A loader's vertical ram slides in a box that overhangs its saddle. One part must join box and saddle and let the ram through. Datum: ram axis; x along the beam, y rearward (mm).

- Saddle below, from y = 169.5 to 384.5: M8 threads at x = ±112.5, y = 227, 292, 357; 6 mm dowels at (0, 197), (0, 357).
- Box above, 200 wide: M6 threads in its lower edges at x = ±94, y = -40, 40, 120, 200, 290, and at x = ±60, y = -80.5 and 108; dowels at (±94, 80).
- Passing through: ram 90 square; rails 20 wide, with a 2.5 shoulder beside each, reaching 60.5 at front, left and right; rack at the rear to y = 69; two switch flags, 10 square, also at the rear, at x = 9 to 19 and x = 36 to 46, to y = 55.
- Rubber buffers, diameter 26, strike the underside at (±72, ±32).
- On top: M4 screws for a sensor box at (38, 176) and (38, 244), and for cable clips at (70, 334), (70, 360), (-58, 312).
- Load: 880 N down at the ram axis in work, 3,420 N up or down if the ram jams.
- 200 a year.

The load hangs 169.5 mm ahead of the saddle's edge, a moment of about 580 N m if the ram jams on its way up. Shared by the six saddle screws according to their distance from that edge, it puts about 1 kN on each of the rear pair. A ram that jams on its way down lifts the plate about its rear edge instead: 3,420 N at 383 mm is about 1,310 N m, which shared likewise puts about 3.1 kN on each of the front pair. Both are little for M8. Screw heads, not stress, therefore set the thickness.

I mill it from 20 mm 6061-T6 plate, 250 x 474 mm. The width leaves 25 mm outside the box on each side, where the M8 heads can be reached from above. The box's M6 screws enter from below in 13 mm counterbores, which leave 7 mm under the heads. Those at y = 200 and 290 end up over the saddle, so the plate joins the box first.

The opening is three overlapping rectangles with 6 mm corners. It clears the ram's faces by 3 mm, the rails' tops by 3.5 mm, their shoulders by 2.5 mm, the rack by 4 mm and the outer flag by 2 mm. It follows the ram closely because the buffers need solid plate beside it.

The part in CadQuery (millimetres):

```python
"""Floor plate."""

import cadquery as cq

PITCH = {3: 0.5, 4: 0.7, 5: 0.8, 6: 1, 8: 1.25, 10: 1.5, 12: 1, 16: 2, 20: 1.5}  # M12 and M20 are fine threads
CLEARANCE = {3: 3.4, 4: 4.5, 5: 5.5, 6: 6.6, 8: 9, 10: 11, 16: 17}
TAP_DRILL = {3: 2.5, 4: 3.3, 5: 4.2, 6: 5, 8: 6.8, 12: 11, 16: 14, 20: 18.5}
COUNTERBORE = {5: 9.5, 6: 11, 8: 14}
SINK = {5: 8.5, 6: 7, 8: 8.5}  # depth of the counterbores
RUN_OUT = 3  # pitches of drilled hole under a blind thread
DOWEL = 6  # ISO 8735
GUIDE_H = 28
PINION_L = 61
PINION_CLEAR = 1
SHAFT_SHOULDER = 20
MOUNT_T = 12
MOUNT_SUNK = 3
RAM_Y = -277
RAM = 90
FLOOR_W, FLOOR_Y0, FLOOR_Y1, FLOOR_T = 250, -91, 383, 20  # y from the ram's axis, as for all plates of the box
FLOOR_SINK = 13
DECK_SCREWS = [(x, y) for x in (-112.5, 112.5) for y in (-50, 15, 80)]  # floor plate to saddle; y from the beam's middle
DECK_DOWELS = [(0, -80), (0, 80)]
WALL_T = 15
GUSSET_T = 12
REAR_T = 20
BOX_IN = RAM / 2 + GUIDE_H
BOX_OUT = BOX_IN + WALL_T
WALL_MID, GUSSET_MID = BOX_IN + WALL_T / 2, BOX_OUT + GUSSET_T / 2
GUSSET_FEET, GUSSET_FOOT_DOWEL = (-40, 40, 120, 200, 290), 80
CROSS_FEET = (-60, 60)  # screws under the front and rear plates
PINION_OUT = SHAFT_SHOULDER + PINION_L  # from a gearbox's flange to its pinion's face
Z_FLANGE_Y = RAM / 2 + PINION_CLEAR + PINION_OUT
REAR_Y = Z_FLANGE_Y - MOUNT_T + MOUNT_SUNK - REAR_T
RAM_WAY = [(0, 12.5, 96, 121), (0, 0, 128, 30), (0, -32, 30, 64)]  # the floor's opening: x, y, width, depth
RAM_WAY_R = 6
FLOOR_FEET = [(s * GUSSET_MID, y) for s in (-1, 1) for y in GUSSET_FEET] + [(x, y) for y in (-WALL_MID, REAR_Y + REAR_T / 2) for x in CROSS_FEET]
FLOOR_DOWELS = [(s * GUSSET_MID, GUSSET_FOOT_DOWEL) for s in (-1, 1)]
CONNECTOR_D = 15
CONNECTOR_L = 40
HUB_SCREWS = (-34, 34)
HUB_AT = (38, 210)
COUPLING_AT = (-74, 292)  # where two cables plug together, on the floor plate
CABLE_D = 5
CLIP_REACH = 8.5
CLIPS = [(70, 345), (70, 371)]


def clip_screw(d):
    """From the middle of what a clip holds to its screw."""
    return d / 2 + CLIP_REACH


FLOOR_DECK_SCREWS, FLOOR_DECK_DOWELS = ([(x, y - RAM_Y) for x, y in row] for row in (DECK_SCREWS, DECK_DOWELS))
HUB_HOLES = [(HUB_AT[0], HUB_AT[1] + y) for y in HUB_SCREWS]
COUPLING_CLIP = (COUPLING_AT[0], COUPLING_AT[1] + CONNECTOR_L / 2)
CLIP_HOLES = [(x, y - clip_screw(CABLE_D)) for x, y in CLIPS] + [(COUPLING_CLIP[0] + clip_screw(CONNECTOR_D), COUPLING_CLIP[1])]
WIRING_THREAD = 10

floor = (
    cq.Workplane("XY")
    .center(0, (FLOOR_Y0 + FLOOR_Y1) / 2)
    .rect(FLOOR_W, FLOOR_Y1 - FLOOR_Y0)
    .extrude(FLOOR_T)
)
for x, y, wide, deep in RAM_WAY:  # for the ram, its rails, the rack and the flags
    floor = floor.cut(
        cq.Workplane("XY")
        .box(wide, deep, FLOOR_T, centered=(True, True, False))
        .edges("|Z")
        .fillet(RAM_WAY_R)
        .translate((x, y, 0))
    )

floor = (
    floor.copyWorkplane(cq.Workplane("XY", origin=(0, 0, FLOOR_T)))
    .pushPoints(FLOOR_DECK_SCREWS)
    .cboreHole(CLEARANCE[8], COUNTERBORE[8], SINK[8])
    .pushPoints(FLOOR_DECK_DOWELS + FLOOR_DOWELS)
    .hole(DOWEL)
    .pushPoints(HUB_HOLES + CLIP_HOLES)
    .hole(4, WIRING_THREAD)
    .pushPoints(HUB_HOLES + CLIP_HOLES)
    .hole(TAP_DRILL[4], WIRING_THREAD + RUN_OUT * PITCH[4])
    # from the underside, looking up
    .copyWorkplane(cq.Workplane("YX"))
    .pushPoints([(y, x) for x, y in FLOOR_FEET])
    .cboreHole(CLEARANCE[6], COUNTERBORE[6], FLOOR_SINK)
)

result = floor
```
